- Ties the front and rear wheel modules of a guided vehicle together along one side, and carries cable trays and two aerial brackets.
- Datum: middle of the length; heights from the middle of the end screws' pattern.
- End brackets: bases 778 mm apart, a ledge 60 mm below the datum, and a cheek 70 mm behind the beam's outer face.
- Inside each end sits a clamping insert, 68 long, 105 high and 55 deep. Five M10 screws, heads 16 mm across, press it toward the cheek: one 37 mm from the base, four at ±22 mm along and ±41 mm up from that one. Two 8 mm dowels at ±41 mm pass into the cheek.
- Trays: six M6 on top, 120 mm apart.
- Aerial brackets: M6 on the outer face, 28 mm up, at 21, 83, 136 and 198 mm to one side of the middle.
- Loads: 1.5 kN along and 300 N m at the ends.
- 50 a year; other lengths may follow.

A stock 6063-T6 tube, 120 x 70 mm with 6 mm walls, takes the insert with 3 mm of play. It is sawn to 772 mm, 3 mm short of each bracket's base, drilled in a jig and anodised. Another length needs another saw stop and the jig reset: the screw and dowel holes go with the ends, the tray and aerial holes with the middle.

Strength isn't the problem: 300 N m over about 57,000 mm³ at the screw holes is 5 MPa. Clamping a hollow section is. The outer wall therefore has 17.5 mm holes that let the screw heads through to the insert. Only the inner wall is squeezed, between insert and cheek, and the tube can't collapse.

The dowel holes in that wall are 8.3 mm. The play lets the ledge set the beam's height, not the pins.

The M6 holes are tapped straight into the 6 mm wall, with a small lead-in. That is enough for trays and aerials and saves inserts.

CAD program (CadQuery, mm):

```python
"""Far beam."""

import cadquery as cq

WHEELBASE = 1132
LEAD = 0.5  # lead-in chamfer of the dowel holes and the M6 holes
CLEARANCE = {5: 5.5, 6: 6.6, 8: 9, 10: 11}
COUNTERBORE = {5: 9.5, 6: 11, 8: 14.5, 10: 17.5}
MODULE_L = 280
BEAM_H = 120
SIDE_W = 70
BEAM_R = 1.5
BEAM_WALL = 6
BRACKET_L = 108
BRACKET_BASE = 37
BEAM_GAP = 3
SIDE_L = WHEELBASE - MODULE_L - 2 * (BRACKET_BASE + BEAM_GAP)
INSERT_L = BRACKET_L - BRACKET_BASE - BEAM_GAP
BEAM_SCREWS = [(x, y) for x in (-22, 22) for y in (-41, 41)] + [(0, 0)]
BEAM_DOWELS = [(0, -41), (0, 41)]  # they pin the insert to the bracket through the tube's inner wall, and back up the screws' grip
BEAM_DOWEL_HOLE = 8.3  # in the tube, with play, so that the beam lies on the ledge
TRAY_PITCH, TRAY_HOLES = 120, 6
LOOP_X = (52, 167)
LOOP_W = 102
LOOP_H = 80
LOOP_RISE = 28
LOOP_TAB_H = 40
LOOP_SCREW = 20
LOOP_SCREW_X = LOOP_W / 2 - LOOP_SCREW
LOOP_SCREW_Y = BEAM_H / 2 + LOOP_RISE - LOOP_H + LOOP_TAB_H / 2


def at_ends(length, spots):
    return [(s * (length - INSERT_L) / 2 + x, y) for s in (-1, 1) for x, y in spots]


LOOP_HOLES = [(-x + s * LOOP_SCREW_X, LOOP_SCREW_Y) for x in LOOP_X for s in (-1, 1)]
length = SIDE_L
width = SIDE_W

front = cq.Workplane("XY")
back = cq.Workplane("back", origin=(0, 0, -width))
top = cq.Workplane("top", origin=(0, BEAM_H / 2, -width / 2))

bore = cq.Workplane(origin=(0, 0, -width / 2)).box(
    length, BEAM_H - 2 * BEAM_WALL, width - 2 * BEAM_WALL
)
tube = (
    cq.Workplane(origin=(0, 0, -width / 2))
    .box(length, BEAM_H, width)
    .edges("|X")
    .fillet(BEAM_R)
    .cut(bore)
)
tube = (
    tube.copyWorkplane(front)
    .pushPoints(at_ends(length, BEAM_SCREWS))
    .cboreHole(CLEARANCE[10], COUNTERBORE[10], BEAM_WALL)
)
tube = (
    tube.copyWorkplane(back)
    .pushPoints(at_ends(length, BEAM_DOWELS))
    .cskHole(BEAM_DOWEL_HOLE, BEAM_DOWEL_HOLE + 2 * LEAD, 90, depth=BEAM_WALL)
)
tube = (
    tube.copyWorkplane(top)
    .rarray(TRAY_PITCH, 1, TRAY_HOLES, 1)
    .cskHole(6, 6 + 2 * LEAD, 90, depth=BEAM_WALL)
)
tube = (
    tube.copyWorkplane(front)
    .pushPoints(LOOP_HOLES)
    .cskHole(6, 6 + 2 * LEAD, 90, depth=BEAM_WALL)
)

result = tube
```
